A flat three-core lead leaves a small servo through its end wall, and this piece protects it there. The cores are 1.2 mm each, side by side, so the ribbon is 3.6 × 1.2 mm.

Take the wall's outer face as datum. The wall is 1.5 mm thick and has a notch 5.6 mm wide and 2.8 mm high once the case is closed; before that the notch is open at the top. The ribbon passes through its middle. Inside there is room for 7.6 × 4.1 mm, and a circuit board begins 1.3 mm behind the wall.

Users pull on the lead with up to 15 N, in any direction, and bend it sharply. None of this may reach the solder joints. Use is dry, at 0 to 40 °C. 100,000 a year.

The piece has to grip, bend and drop into an open notch, so it is one block of NBR rubber, compression moulded with a blade that forms the slot for the ribbon.

The neck is 1.5 mm long, as the wall is thick, and 5.6 × 3.2 mm. The closed notch is only 2.8 mm high, so it squeezes the 2.0 mm of rubber above and below the ribbon by a fifth and clamps the cores. Whether that friction holds 15 N is to be tested.

Flanges of 7.2 × 3.7 mm, 0.9 mm thick, lie on both sides of the wall and stop the piece from being pulled out or pushed in. The inner one stays 0.4 mm short of the board.

Outside, a nose reaches 5.4 mm from the wall and tapers from 6.4 × 3.2 to 5.4 × 2.9 mm. It grows softer toward its tip, so the lead bends in a curve and not over the wall's edge.

The part in build123d (millimetres):

```python
"""Strain relief. Along x, the case's outer face at x = 0 and the nose toward -x."""

from build123d import *

LEAD_IN = 0.3
BOTTOM_END_WALL = 1.5
CORE_D = 1.2
RELIEF_FLANGE, RELIEF_FLANGE_T = (7.2, 3.7), 0.9
RELIEF_NOSE, RELIEF_TIP, RELIEF_L = (6.4, 3.2), (5.4, 2.9), 5.4
RELIEF_NECK, RELIEF_SLOT = (5.6, 3.2), (3 * CORE_D, CORE_D)

with BuildPart() as relief:
    for x in (-RELIEF_FLANGE_T, BOTTOM_END_WALL):
        with BuildSketch(Plane.YZ.offset(x)):
            RectangleRounded(*RELIEF_FLANGE, LEAD_IN)
        extrude(amount=RELIEF_FLANGE_T)
    with BuildSketch(Plane.YZ):
        Rectangle(*RELIEF_NECK)
    extrude(amount=BOTTOM_END_WALL)
    for x, size in ((-RELIEF_FLANGE_T, RELIEF_NOSE), (-RELIEF_L, RELIEF_TIP)):
        with BuildSketch(Plane.YZ.offset(x)):
            RectangleRounded(*size, 2 * LEAD_IN)
    loft()
    with BuildSketch(Plane.YZ):
        SlotOverall(*RELIEF_SLOT)
    extrude(amount=RELIEF_L, both=True, mode=Mode.SUBTRACT)

result = relief.part
```
